If the limit switch fails, a lift platform must still stop before its nuts run off their screws. The part wanted here sits on top of a fixed guide post and catches the platform's sliding bush.

- Post: 30 mm in diameter, with an M8 thread 16 mm deep in its top.
- Bush: bore 30 mm; above it a recess of 37 mm diameter, which rises round the part. The step between the two is what strikes.
- Force: the lift drive can push with 14 kN, shared by two posts, so 7 kN each.
- Above: a turning table comes down to 7.5 mm over the post's top, and must never touch.
- It must come off, so that the bush can be lifted from the post.
- Indoors, lightly greased.
- Yearly need: 600.

Only 7.5 mm of height is free, and 7 kN must pass through a narrow ring. A turned disc, 35 mm across and 6 mm thick, leaves 1.5 mm under the table. Its M8 screw is countersunk flush for the same reason.

The disc overhangs the post by 2.5 mm all round and has 1 mm of play in the bush's 37 mm recess. After the 0.5 mm edge chamfer it meets the step between radii 15 and 17 mm: π × (17² − 15²) = 201 mm², or 35 MPa at 7 kN. The screw sees 7,000/36.6 = 190 MPa.

Heat-treated 42CrMo4 keeps the thin rim from bending or burring when it is struck. The bar comes ready treated, so nothing has to be hardened after turning. Blackening is enough for a greased part indoors.

CAD program (build123d, mm):

```python
"""Stop cap."""

from collections import namedtuple
from build123d import *

STOP_CAP_D, STOP_CAP_T = 35, 6
PITCH = {3: 0.5, 4: 0.7, 5: 0.8, 6: 1, 8: 1.25, 10: 1.5}
CLEAR = {3: 3.4, 4: 4.5, 5: 5.5, 6: 6.6, 8: 9}


def level(z):
    return Pos(0, 0, z)


def spots(face, points):
    """A place for each point of a pattern on a face, with z out of the face."""
    flipped = Plane(face).z_dir.Z < -0.99
    return [face * Pos(x, -y if flipped else y) for x, y in points]


Bore = namedtuple("Bore", "mouth d depth thread sink reamed", defaults=(0, 0, False))


def sunk(face, points, m, depth):
    return [Bore(p, CLEAR[m], depth, sink=2.24 * m) for p in spots(face, points)]


def cutters(bores):
    """What the drills, taps and countersinks take away."""
    solids = []
    for b in bores:
        mouth = [(b.sink / 2, 0), (b.d / 2, (b.d - b.sink) / 2)] if b.sink else [(b.d / 2, 0)]
        core = (b.d - PITCH[b.d]) / 2 if 0 < b.thread < b.depth else 0
        end = [(b.d / 2, -b.thread), (core, -b.thread), (core, -b.depth)] if core else [(b.d / 2, -b.depth)]
        solids.append(b.mouth * Solid.revolve(half_section([(0, 0), *mouth, *end, (0, -b.depth)]), 360, Axis.Z))
    return solids


def half_section(points):
    """The section of a round piece, from (radius, height) points."""
    return Face(Wire.make_polygon([(r, 0, z) for r, z in points]))


def stepped(*steps, chamfer=0.5):
    """An outside profile from (diameter, top, bottom) steps, top down, with both ends chamfered."""
    points = [p for d, top, bottom in steps for p in ((d / 2, top), (d / 2, bottom))]
    (r0, z0), (r1, z1) = points[0], points[-1]
    return [(r0 - chamfer, z0), (r0, z0 - chamfer), *points[1:-1], (r1, z1 + chamfer), (r1 - chamfer, z1)]


STOP_CAP_PROFILE, STOP_CAP_BORES = stepped((STOP_CAP_D, STOP_CAP_T, 0)), sunk(level(STOP_CAP_T), [(0, 0)], 8, STOP_CAP_T)
outside = STOP_CAP_PROFILE
inside = ()
grooves = ()
bores = STOP_CAP_BORES

with BuildPart() as piece:
    revolve(half_section([*outside, *(inside[::-1] or [(0, outside[-1][1]), (0, outside[0][1])])]), Axis.Z)
    for r, low, high in grooves:
        revolve(half_section([(r, low), (r + 20, low), (r + 20, high), (r, high)]), Axis.Z, mode=Mode.SUBTRACT)
    if bores:
        add(cutters(bores), mode=Mode.SUBTRACT)

result = piece.part
```
